When a delivery cart's battery dies, a nurse opens the front door and lifts a bar to free both drive wheels. Design that bar, which is both the handle and the link that makes two levers turn together.

The levers' facing sides are 187 mm apart. Each has a 6.6 mm hole on the bar's axis for an M6 screw, put in from outside and reaching about 9 mm past the lever's inner face. The bar swings up with the levers by 20 degrees. With the levers down, the door frame is 21.8 mm in front of its axis; with them raised, a frame rail is 15.3 mm behind it. Fingers lift it from below.

Allow for a 100 N lift at mid-length. Hands may be gloved and wet. Twenty a year.

Solid round bar is comfortable to grip and can take a thread in each end, so nothing has to be welded on. At 12 mm diameter it leaves 15.8 mm to the door frame when down and 9.3 mm to the rail when raised, so fingers belong under it, not behind it. Around an M6 thread there are still 3 mm of metal.

Taken as simply supported, a 100 N lift in the middle gives 100 x 187 / 4 = 4.7 N m. The section modulus is 170 mm³, so the stress is 28 MPa.

I saw stainless 304 bar to 187 mm, the distance between the levers. Each end is drilled 16 mm deep and tapped for 12 mm, enough for the screw's 9 mm. Tumbling takes off the sharp rims where gloves could catch. The metal stays bare, since paint would wear off a handle.

CAD program (CadQuery, mm):

```python
"""Release bar."""

import cadquery as cq

BASE_WIDTH = 400
SKIN = 1.2
SEAL_GAP = 2.3  # between hood and chassis
CHASSIS_INSET = SKIN + SEAL_GAP  # from the hood's outside
CHASSIS_SIDE = BASE_WIDTH / 2 - CHASSIS_INSET
RELEASE_AT = -100
RELEASE_THICK = 3
RELEASE_BAR_D, RELEASE_THREAD, RELEASE_DRILL = 12, 12, 16
RELEASE_BAR_LENGTH = 2 * (CHASSIS_SIDE + RELEASE_AT - RELEASE_THICK)

bar = (
    cq.Workplane("XY")
    .circle(RELEASE_BAR_D / 2)
    .extrude(RELEASE_BAR_LENGTH / 2, both=True)
    .faces(">Z")
    .workplane()
    .cboreHole(5, 6, RELEASE_THREAD, RELEASE_DRILL)  # M6
    .faces("<Z")
    .workplane()
    .cboreHole(5, 6, RELEASE_THREAD, RELEASE_DRILL)
)

result = bar
```
